This plate is the front half of a carriage that rolls along a beam and carries a laser head.

Datum: the beam's middle, on the plate's inner face, 1.5 mm off the beam. Four M5 axles pass through. The upper two are at (±16, 20). The lower two have adjusters that turn in the plate on spigots 7 mm in diameter and 1 mm long, centred at (±26.5, -20). The axles' heads are in front, 9 mm wide and 1.5 mm high.

A flat-backed head mount, 50 mm wide, covers the front from y = -47 to 26. Its six M3 screws sit at x = ±8.5 and y = -22, -2 and 18, and reach 3.5 mm past its back.

Behind, a motor's 5 mm shaft ends 2 mm beyond the datum face at (0, -24). Its four M3 screws, with 6.72 mm heads, lie on a 31 mm square round the shaft and go in from the front, after the axles are tight. The head weighs up to 0.73 kg, 30 mm ahead. 5,000 a year.

The mount lies over the axle heads, so everything must stay below the front face. I blank the plate from 3 mm 5052-H32, 78 x 82 mm, then machine the counterbores, screwdriver holes and threads. It is anodised red.

Counterbores of 11 mm, 1.7 mm deep, sink the 1.5 mm heads by 0.2 mm. The 1.3 mm left below them holds the 1 mm spigots in 7.1 mm holes, 0.3 mm clear of the heads. The upper axles have 5.1 mm holes.

The mount's M3 threads go right through, so all 3 mm of plate is used. The screw tips stand out 0.5 mm and clear the beam by 1 mm. An 8 mm window frees the shaft's end. Four 7 mm holes let the motor's screws and the screwdriver pass.

The tightest spot is between each upper counterbore and the nearest M3 thread, where 0.8 mm remains. The load there is small: 7.2 N x 30 mm = 0.22 N m over six screws.

The model, in OpenSCAD:

```openscad
// Front carriage plate. The origin lies on the inner face at the height of the beam's middle.

$fn = 96;
eps = 0.01;

PLATE = 3;
WHEEL_ROW = 20;
AXLE_HOLE = 5.1;
ECCENTRIC_THROW = 0.5;
ECCENTRIC_HOLE = 7.1;
CARRIAGE_UPPER = 16;
CARRIAGE_LOWER = 26;
X_SHAFT_DROP = 24;
MOTOR_PITCH = 31;
MOTOR_HOLES = [for (a = [1, -1], b = [1, -1]) [a * MOTOR_PITCH / 2, b * MOTOR_PITCH / 2]];
CARRIAGE_NECK = [31.5, 9.5];
CARRIAGE_HIP = [39, -5];
CARRIAGE_HALF = [[27, -45], [CARRIAGE_HIP[0], -27], CARRIAGE_HIP, CARRIAGE_NECK, [CARRIAGE_NECK[0], 28], [23.5, 37]];
CORNER_RADIUS = 2;
AXLE_SINK = [11, 1.7];  // diameter, depth
SHAFT_WINDOW = 8;
DRIVER_HOLE = 7;  // the X motor is screwed on through the front plate, after the lock nuts beside it are tight
MOUNT_SCREWS = [for (a = [1, -1], y = [-22, -2, 18]) [a * 8.5, y]];

function both_sides(half) = concat(half, [for (i = [len(half) - 1 : -1 : 0]) [-half[i][0], half[i][1]]]);

// The face inside the points, with inner and outer corners rounded to r.
module outline(points, r) {
    offset(r = r) offset(r = -2 * r) offset(delta = r) polygon(points);
}

// A hole that goes down from the origin.
module bore(d, depth) {
    translate([0, 0, -depth]) cylinder(d = d, h = depth + eps);
}

// Round through holes from x, y, d.
module punched(holes, thickness) {
    for (h = holes)
        translate([h[0], h[1], thickness]) bore(h[2], thickness + eps);
}

CARRIAGE_HOLES = [for (a = [1, -1]) [a * CARRIAGE_UPPER, WHEEL_ROW, AXLE_HOLE]];
CARRIAGE_ECCENTRICS = [for (a = [1, -1]) [a * (CARRIAGE_LOWER + ECCENTRIC_THROW), -WHEEL_ROW, ECCENTRIC_HOLE]];
X_MOTOR_SCREWS = [for (p = MOTOR_HOLES) [p[0], p[1] - X_SHAFT_DROP]];
X_SHAFT_WINDOW = [0, -X_SHAFT_DROP, SHAFT_WINDOW];

difference() {
    linear_extrude(PLATE) outline(both_sides(CARRIAGE_HALF), CORNER_RADIUS);
    punched(concat(
        CARRIAGE_HOLES,
        CARRIAGE_ECCENTRICS,
        [X_SHAFT_WINDOW],
        [for (p = MOUNT_SCREWS) [p[0], p[1], 3]],
        [for (p = X_MOTOR_SCREWS) [p[0], p[1], DRIVER_HOLE]]
    ), PLATE);
    for (h = concat(CARRIAGE_HOLES, CARRIAGE_ECCENTRICS))
        translate([h[0], h[1], PLATE]) bore(AXLE_SINK[0], AXLE_SINK[1]);
}
```
